The lower eye of a robot's tie rod swings on two sealed bearings, each 20 × 42 × 16 mm. A screw clamps their inner rings on a 20 mm pin. Something must stand between those rings, so that the clamping force does not go through the balls.

- Distance between the inner rings: 8 mm.
- Inner rings: 27 mm outside diameter. Seals and outer rings, which swing against them, lie outside that.
- Between the bearings the eye has a 37 mm bore, 7.7 mm long.
- Clamping force: about 15 kN.
- The bearings are pressed in first, and the pin is pushed through later. By then nobody can reach in to line the part up.
- 400 a year.

A plain ring would carry the force, but it would drop inside the closed eye and block the pin. So this one centres itself. Its middle is 36 mm in diameter and 6 mm long and lies in the eye's 37 mm bore with 0.5 mm to spare all round. The chamfered mouth of the 20.1 mm hole then catches the pin's end and lifts the ring into line.

At both ends the diameter drops to 26 mm for the last 1 mm. There it touches the inner rings only, and the wide middle stays clear of seals and outer rings.

The total length is 8 mm. After chamfers each end face has about 150 mm², so 15 kN gives 100 MPa. C45 bears that without hardening. The ring is turned from bar and blackened.

The model, in CadQuery:

```python
"""Foot spacer."""

import cadquery as cq

PIN_BEARING = (20, 42, 12)
ROD_FOOT_Y = 20
ROD_BEARING = (20, 42, 16)


def eye_spacer(eye, chamfer=0.5):
    """Lies between the two inner rings of an eye, whose bore keeps it in line for the pin."""
    half = eye - ROD_BEARING[2]
    step = 1
    collar = (
        cq.Workplane("XY")
        .circle(36 / 2)
        .extrude(half - step, both=True)
        .edges("%CIRCLE")
        .chamfer(chamfer)
    )
    shoulders = (
        cq.Workplane("XY")
        .circle(26 / 2)
        .extrude(half, both=True)
        .edges("%CIRCLE")
        .chamfer(min(chamfer, 0.4 * step))
    )
    return (
        collar.union(shoulders)
        .faces(">Z")
        .workplane(origin=(0, 0, half))
        .hole(PIN_BEARING[0] + 0.1)
        .edges("%CIRCLE")
        .edges(cq.selectors.RadiusNthSelector(0))
        .chamfer(chamfer)
    )


result = eye_spacer(ROD_FOOT_Y)
```
